In the first stage of an oil-sealed vane pump, two equal blades slide in one slot right through the rotor and sweep the bore. Design the blade.

- Bore: cast iron, 90 diameter, 100 long between flat end plates. The rotor's axis is 9 mm above the bore's.
- Rotor: steel, 71.86 diameter, 1,440 rpm; slot 8.5 wide.
- Three springs, 4.6 outside, push the blades apart, at 15, 50 and 85 mm from one end plate. They work between 35 and 38 mm long, over loose guide pins 3 × 32.
- The blades may never touch each other, and must stay guided at full reach.
- Oil film, up to 75 °C, weeks of continuous running.
- 6,000 a year.

Spin presses the blade on the wall, so it should be light and run well on oiled iron. Phenolic laminate does both. At about 42 g the force is 0.042 × 0.035 × 151² = 34 N at full reach. The blade is milled from sheet.

It is 38 high. At full reach 18 stand out of the rotor and 20 stay in the slot. Across the bore the two tips are never closer than 87.5, so at least 11.5 remains between the heels.

The tip has a radius of 12. As the blade leans against the wall, contact wanders 12 × 9 / 33 = 3.3 mm to each side, still within the half thickness of 4.2, so no edge scrapes.

Thickness 8.4 leaves 0.1 in the slot, and length 99.84 leaves 0.08 at each end. Three holes, 5 diameter and 12 deep in the heel, hold the springs at 35.5 to 38 mm, always longer than their pins.

CAD program (CadQuery, mm):

```python
"""HV blade."""

import math

import cadquery as cq

PLAY = 0.05
BLADE_PLAY = 0.08
HV_L = 100
SLOT_W = 8.5
BLADE_H = 38
BLADE_TIP_R = 12
SPRING_HOLE_D = 5
SPRING_HOLE_L = 12
HV_SPRINGS = (15, 50, 85)

length = HV_L
springs = HV_SPRINGS

half_w = SLOT_W / 2 - PLAY
shoulder = BLADE_H - BLADE_TIP_R + math.sqrt(BLADE_TIP_R**2 - half_w**2)

result = (
    cq.Workplane("XY", origin=(0, 0, BLADE_PLAY))
    .moveTo(-half_w, 0)
    .lineTo(half_w, 0)
    .lineTo(half_w, shoulder)
    .threePointArc((0, BLADE_H), (-half_w, shoulder))
    .close()
    .extrude(length - 2 * BLADE_PLAY)
    .copyWorkplane(cq.Workplane("XZ"))
    .pushPoints([(0, z) for z in springs])
    .hole(SPRING_HOLE_D, SPRING_HOLE_L)
)
```
